Middle of a small motor's body: holds the stator and carries off its heat. 100,000 a year.

Datum: shaft axis, z = 0 at the mounting face, body towards -z, y up; mm.

- End pieces meet it at z -7.5 and -74.5, with spigots 53.97 and 54.97 across, 3.8 long, each with an O-ring. A 2 mm dowel at (17.6, 26.8) clocks each.
- Four M3 screws run from end to end at (±26.8, 16.6) and (±16.6, -26.8).
- Stator: 55.08 across, z -20.5 to -59.5, reacts 3.82 N m, runs 80 K warm. A 2 mm dowel on top at z -57.9 clocks it.
- On the flat top, y = 30: a box on four M2 screws, 28.6 square about z -56.7; a plastic skirt 15.8 x 7.4 at z -65.8; an M3 earth screw at x -9.6, z -54.3.
- M5 screw heads, 8.5 across, pass along each corner on a 70 circle.
- Outside: 60 square at most.

The section is the same from end to end except for bores and holes, so I extrude it in 6063-T6 and cut it to 67 mm. The corner channels come free with the die. Their walls lie 20.2 mm from the axis, which clears an M5 head by 0.3 mm.

One chucking bores both seats, so the end pieces line up. The rear bore is 55 mm, 0.08 mm under the stator, for a shrink fit; the wall is 2.5 mm at mid-side. The front bore is 54 mm, which leaves a 0.5 mm shoulder for the stator to stop on, with a relief groove at its root. Both mouths have 20 degree lead-ins for the O-rings.

The 3.4 mm screw holes keep 2.3 mm of metal to the bore. The M2 holes in the top stand over the thick part of the wall and stay blind. The skirt's window is 16 x 7.6 mm with a chamfered edge.

The model, in build123d:

```python
"""Housing."""

from functools import cache
from math import radians, tan
from build123d import *

FRAME = 60
HALF = FRAME / 2
FLANGE_BACK = -7.5
HOUSING_BACK = -74.5
CHANNEL, FACET, LUG_R, CHANNEL_R = 20.2, 22.7, 2.2, 1  # corner channels: an ISO 4762 M5 head passes with 0.3 to spare
LUG_OUT, LUG_IN = 26.8, 16.6
FRAME_SCREWS = [(-LUG_OUT, LUG_IN), (LUG_OUT, LUG_IN), (-LUG_IN, -LUG_OUT), (LUG_IN, -LUG_OUT)]
M3_CLEAR = 3.4
STATOR_D, FRONT_BORE, RELIEF_D, RELIEF_W = 55, 54, 55.3, 1
DOWEL_D = 2
DOWEL_DEPTH = 4.8
END_DOWEL = (17.6, LUG_OUT)
STATOR_DOWEL_AT = -57.9
STACK_FRONT = -20.5
POWER_AT = -56.7
POWER_SCREWS = 28.6
WINDOW_AT, WINDOW_W, WINDOW_L, WINDOW_R, WINDOW_CHAMFER = -65.8, 16, 7.6, 2.5, 0.3
EARTH_AT = (-9.6, -54.3)
BOX_THREAD = 4.7
BOX_SCREWS = [(a * POWER_SCREWS / 2, b * POWER_SCREWS / 2) for a in (-1, 1) for b in (-1, 1)]
BELOW = (Align.CENTER, Align.CENTER, Align.MAX)


def section(*points):
    """Half of a round piece's section, ready to be revolved about Z: (diameter, z), or (diameter, z, fillet radius)."""
    with BuildSketch(Plane.XZ, mode=Mode.PRIVATE) as sketch:
        with BuildLine():
            Polyline([(d / 2, z) for d, z, *_ in points], close=True)
        make_face()
        for d, z, radius in (p for p in points if len(p) == 3):
            fillet(sketch.vertices().sort_by_distance((d / 2, z, 0))[0], radius)
    return sketch.sketch


def on_top(height):
    """A plane that lies on top of the motor: its x is along the shaft, its y across."""
    return Plane(origin=(0, height, 0), x_dir=(0, 0, 1), z_dir=(0, 1, 0))


def drafted(d, depth, degrees):
    return d + 2 * depth * tan(radians(degrees))


@cache
def frame_outline():
    """The square with a faceted channel at each corner."""
    corner = [(HALF, CHANNEL), (FACET, CHANNEL), (CHANNEL, FACET), (CHANNEL, HALF)]
    with BuildSketch(mode=Mode.PRIVATE) as sketch:
        Polygon(*[Vector(p).rotate(Axis.Z, 90 * k) for k in range(4) for p in corner], align=None)
        fillet([v for v in sketch.vertices() if max(abs(v.X), abs(v.Y)) > FACET + 1], LUG_R)
        fillet([v for v in sketch.vertices() if max(abs(v.X), abs(v.Y)) < FACET + 1], CHANNEL_R)
    return sketch.sketch


ramp = 1  # 20 degree lead-ins for the O-rings
with BuildPart() as housing:
    with BuildSketch(Plane.XY.offset(HOUSING_BACK)):
        add(frame_outline())
        with Locations(*FRAME_SCREWS):
            Circle(M3_CLEAR / 2, mode=Mode.SUBTRACT)
    extrude(amount=FLANGE_BACK - HOUSING_BACK)
    # the stator's seat ends in a relief groove and a shoulder
    revolve(section((0, FLANGE_BACK), (drafted(FRONT_BORE, ramp, 20), FLANGE_BACK), (FRONT_BORE, FLANGE_BACK - ramp),
                    (FRONT_BORE, STACK_FRONT), (RELIEF_D, STACK_FRONT), (RELIEF_D, STACK_FRONT - RELIEF_W), (STATOR_D, STACK_FRONT - RELIEF_W),
                    (STATOR_D, HOUSING_BACK + ramp), (drafted(STATOR_D, ramp, 20), HOUSING_BACK), (0, HOUSING_BACK)), Axis.Z, mode=Mode.SUBTRACT)
    with BuildSketch(on_top(HALF)):  # window for the plastic skirt, M3 for the earth screw, the stator's dowel
        with Locations((WINDOW_AT, 0)):
            RectangleRounded(WINDOW_L, WINDOW_W, WINDOW_R)
        with Locations(EARTH_AT[::-1]):
            Circle(3 / 2)
        with Locations((STATOR_DOWEL_AT, 0)):
            Circle(DOWEL_D / 2)
    extrude(amount=-6, mode=Mode.SUBTRACT)
    chamfer(max(housing.faces().filter_by(Axis.Y).group_by(Axis.Y)[-1][0].inner_wires(), key=lambda wire: wire.length).edges(), WINDOW_CHAMFER)
    with Locations(*[Plane((*END_DOWEL, z), z_dir=(0, 0, out)) for z, out in ((FLANGE_BACK, 1), (HOUSING_BACK, -1))]):
        Cylinder(DOWEL_D / 2, DOWEL_DEPTH, align=BELOW, mode=Mode.SUBTRACT)
    with Locations(on_top(HALF)), Locations(*[(POWER_AT + x, y) for x, y in BOX_SCREWS]):
        Cylinder(2 / 2, BOX_THREAD, align=BELOW, mode=Mode.SUBTRACT)
        Cylinder(1.6 / 2, BOX_THREAD + 0.65, align=BELOW, mode=Mode.SUBTRACT)

result = housing.part
```
